This cross member holds a robot arm down on a welded cart frame. Two are used in each cart, 110 mm apart, so we need 40 a year.

Datums are the cart's centre line and the top of the frame. The side members are steel tubes, 40 × 40 × 3, with 630 mm between their inner faces. A 3 mm deck lies on top, and on that the arm's 20 mm base plate. Its M10 × 40 screws come from above at 230 mm either side of the centre line. Nobody can reach underneath with a spanner once the cabinet is fitted out.

When the arm stops hard, each screw pulls or pushes with up to 1.5 kN, in both directions and many times a day. Light brackets will be welded to the underside.

The screws need deep threads in the member itself, because nuts can't be held from below. A tube like the side members would offer only 3 mm of thread. A solid flat bar of 40 × 25 takes the 17 mm of screw that is left below plate and deck, which is 1.7 diameters.

Each screw is 85 mm from the end of the bar, so the bending moment is at most 1,500 × 0.085 = 128 N m. At the threaded hole 30 mm of width remains: 30 × 25² / 6 = 3,125 mm³, which gives 41 MPa. S235 has ample reserve for a load that reverses.

The bar is sawn to 630 mm, fits between the side tubes and is welded to them with its top flush, so the deck lies flat on it. Both M10 holes are tapped right through. The flat underside takes the brackets.

The part in build123d (millimetres):

```python
"""Arm bar. The origin is in the middle of the bar, so the top of the frame is at z = 12.5; x = 0 is the cart's centre line."""

from typing import NamedTuple
from build123d import *

FRAME = 40
FRAME_X = 335
BAR_T = 25
ARM_BOLT_X = 230
PITCH = {2: 0.4, 3: 0.5, 4: 0.7, 5: 0.8, 6: 1, 8: 1.25, 10: 1.5, 12: 1.75, 20: 2.5}
SIDES = (1, -1)


class Drilling(NamedTuple):
    """A hole that goes down the -z of its place. A blind one ends in the drill's point, `spare` deeper."""
    place: Location
    d: float
    depth: float
    kind: str = "plain"
    spare: float = 0
    sink: float = 0
    fine: float = 0  # the pitch of a fine thread

    @property
    def core(self):
        return round(self.d - (self.fine or PITCH[self.d]), 1) if self.kind == "tapped" else self.d - 0.2 * (self.kind == "reamed")


def tapped(places, thread, depth, blind=False, fine=0):
    return [Drilling(place, thread, depth, "tapped", 3 * PITCH[thread] * blind, fine=fine) for place in places]


def drill(holes):
    """Cuts the holes from the piece being built."""
    cutters = []
    for h in holes:
        mouth = [(h.sink + 0.4, 0.2), (h.d, (h.d - h.sink) / 2)] if h.sink else [(h.d, 0.2)]
        floor = h.depth + h.spare
        point = [(h.core, -h.depth), (h.core, -floor), (0, -floor - 0.3 * h.core)] if h.spare else [(0, -h.depth)]
        wire = Wire.make_polygon([(d / 2, 0, z) for d, z in [(0, 0.2), *mouth, (h.d, -h.depth), *point]])
        cutters.append(h.place * Solid.revolve(Face(wire), 360, Axis.Z))
    add(cutters, mode=Mode.SUBTRACT)


CROSS_L = 2 * FRAME_X - FRAME
ARM_BAR_HOLES = tapped([Pos(side * ARM_BOLT_X, 0, BAR_T / 2) for side in SIDES], 10, BAR_T)

with BuildPart() as bar:
    Box(CROSS_L, FRAME, BAR_T)
    drill(ARM_BAR_HOLES)

result = bar.part
```
